Design the side wall of a mower's track beam; two walls make one beam. The datum is the front roller's axis.

- Three M10 through bolts carry the rollers, at 0, 257 and 514 mm behind the datum.
- A folded steel channel joins the walls. Its side lips lie 81 to 103 mm above the axes, from 34 mm ahead to 496 mm behind.
- The inner wall also meets two square steel tubes, both centred 67 mm up: a 30 mm one 60 mm ahead, and a 40 mm one 463 mm behind. A level gusset, 50 to 56 mm up, runs on from there to 553 mm behind.
- The track's inner face runs round the rollers (radius 50), an idler (radius 62; 123 ahead, 115 up) and a sprocket (radius 70; 594 behind, 114 up). Stones get in, so leave room.
- Idler and sprocket turn between the walls. The sprocket's bearing housing is put in from outside, along the sprocket's axis and past both walls; its flange is 104 mm across.

One roller may take 1,570 N upward or 785 N sideways, shared by two walls. 1,200 a year.

This is a flat plate with three holes, so it is laser-cut and needs no bend; the channel ties the two walls together.

Sideways load decides the thickness. Each wall takes 393 N at the axle, 81 mm below the channel's lip: 32 N·m. If some 160 mm of plate works, as at the middle roller, 4 mm gives about 75 MPa. The lip ends 18 mm short of the rear axle, so only some 63 mm works there: about 190 MPa. I use S355, which yields at 355 MPa, for margin against kerbs. The upward load presses on a bolt hole with only 785 / (10 × 4) = 20 MPa.

The top edge stops 10 mm below the channel's top, which leaves a step for a fillet weld along the whole joint. The lower edge lies 21 mm under the axes, with 15.5 mm of metal below each 11 mm hole. Both ends are cut off at a slant, parallel enough to the rising track to keep about 20 mm free everywhere. The top rear corner is cut off as well, so that the bearing housing's flange passes on its way in, with 1 mm to spare. Corners are rounded to 6 mm. The plate is 636 mm long and reaches ahead far enough to take the front tube.

The part in build123d (millimetres):

```python
"""Beam cheek. X runs to the rear and Y up from the ground; the front roller's axis, the brief's datum, is at (-228, 73)."""

from functools import cache
from build123d import *

CLEAR = {3: 3.4, 4: 4.5, 5: 5.5, 6: 6.6, 8: 9, 10: 11}  # ISO 273 medium holes
CARCASS, TREAD = 13, 10
ROLLER_R = 50
ROLLER_YS, ROLLER_Z = (-228, 29, 286), TREAD + CARCASS + ROLLER_R
BEAM_T = 3
CHEEK_T = 4
BEAM_EDGE = 166
BEAM_LOW = 52
BEAM_NOSE = -308
BEAM_TAIL = 328
BEAM_OUTLINE = [(BEAM_NOSE, BEAM_EDGE), (BEAM_NOSE, 118), (-250, BEAM_LOW), (305, BEAM_LOW), (BEAM_TAIL, 78), (BEAM_TAIL, 150), (312, BEAM_EDGE)]


@cache
def make_beam_cheek():
    with BuildPart() as cheek:
        with BuildSketch() as outline:
            Polygon(*BEAM_OUTLINE, align=None)
            fillet(outline.vertices(), 2 * BEAM_T)
            with Locations(*[(y, ROLLER_Z) for y in ROLLER_YS]):
                Circle(CLEAR[10] / 2, mode=Mode.SUBTRACT)
        extrude(amount=CHEEK_T)
    return cheek.part


result = make_beam_cheek()
```
